- A vacuum pump of 38 kg stands on a folded steel shelf on a machine's leg. This part stiffens the shelf from below.
- Datum: the inside corner of the shelf, where its underside meets the front of its upright flange.
- The shelf is 6 mm thick and 260 mm wide, and reaches 514 mm forward. The flange reaches 176 mm down. The bend between them has an inside radius of 8 mm.
- The pump's centre of mass is 257 mm forward.
- Pump screws come up from below, 65 mm to one side of the shelf's middle and 85 mm to the other. They must stay within reach of a key.
- Running pump, so steady vibration. Dusty, indoors.
- 60 a year.

Left alone, the 6 mm shelf would droop about 5 mm at its front edge under 373 N at 257 mm. It needs depth, not more thickness.

One upright triangle of 6 mm S235, laser-cut and welded under the middle, gives that depth and stays clear of both rows of pump screws. It meets the flange over 160 mm. The static moment of 96 N m then makes about 4 MPa in the gusset alone, which leaves plenty for vibration.

It runs 485 mm forward, past the pump's centre and almost to the shelf's edge. The inner corner is cut off by 12 mm to clear the shelf's bend. The front end is 8 mm high and the lower end 10 mm wide, so neither weld finishes on a knife edge that would burn away.

CAD program (OpenSCAD, mm):

```openscad
// Shelf gusset, drawn lying on its side: from the shelf's inside corner, x runs forward and y down; z = 0 is the shelf's middle.

$fn = 96;

SHELF_OUT = 520;
SHELF_T = 6;
SHELF_DROP = 182;

out = SHELF_OUT - 35;
drop = SHELF_DROP - SHELF_T - 4;

module prism(points, z0, z1) {
    translate([0, 0, z0])
        linear_extrude(height = z1 - z0)
            polygon(points);
}

prism([[12, 0], [out, 0], [out, 8], [10, drop], [0, drop], [0, 12]], -SHELF_T / 2, SHELF_T / 2);
```
